When a pallet-lifting robot has lost power, staff wind its load down with a long 6 mm hexagon bit, pushed in through a 10 mm hole in the rear wall. This part leads the bit, out of sight, to the tail of the lift's motor. The motor is in line with the hole; its rear cover is 239 mm from the wall's inner face, and the hexagon socket lies 14 mm further in. The motor may be moved up to 4 mm nearer the wall when the chain is adjusted. Turning takes about 0.5 N m, and 200 parts a year are needed.

The part only has to steer a bit, so it is a plain length of steel tube, sawn square and welded to the inside of the wall round the hole.

The bore is 10 mm, like the hole. A 6 mm hexagon measures 6.9 mm over its corners, so it turns freely with about 1.5 mm around it, and still arrives close to the socket. The outside is 14 mm: a 2 mm wall is easy to weld and stiff enough to stand from one end.

The length is 227 mm. That stops 12 mm short of the motor's rear cover, and 8 mm short when the motor has moved fully back, so the tube never touches it. The bit crosses the remaining gap unsupported.

The part in CadQuery (millimetres):

```python
"""Crank guide. Leads a long hex bit from the rear wall to the tail of the lift's motor."""

import cadquery as cq

CORE_Y = 604
LIFT_BOX_Y = -115
LIFT_BOX_REACH = 65
CRANK_TUBE = (10, 14)
CRANK_GAP = 12
WALL_T = 3
MOTOR_LENGTH = 120
BRAKE_LENGTH = 38
ENCODER_LENGTH = 24
WEB_END = CORE_Y - WALL_T
CRANK_LENGTH = WEB_END + LIFT_BOX_Y - LIFT_BOX_REACH - MOTOR_LENGTH - BRAKE_LENGTH - ENCODER_LENGTH - CRANK_GAP


def sleeve(bore, outside, low, high):
    return (
        cq.Workplane("XY", origin=(0, 0, low))
        .circle(outside / 2)
        .circle(bore / 2)
        .extrude(high - low)
    )


result = sleeve(*CRANK_TUBE, 0, CRANK_LENGTH)
```
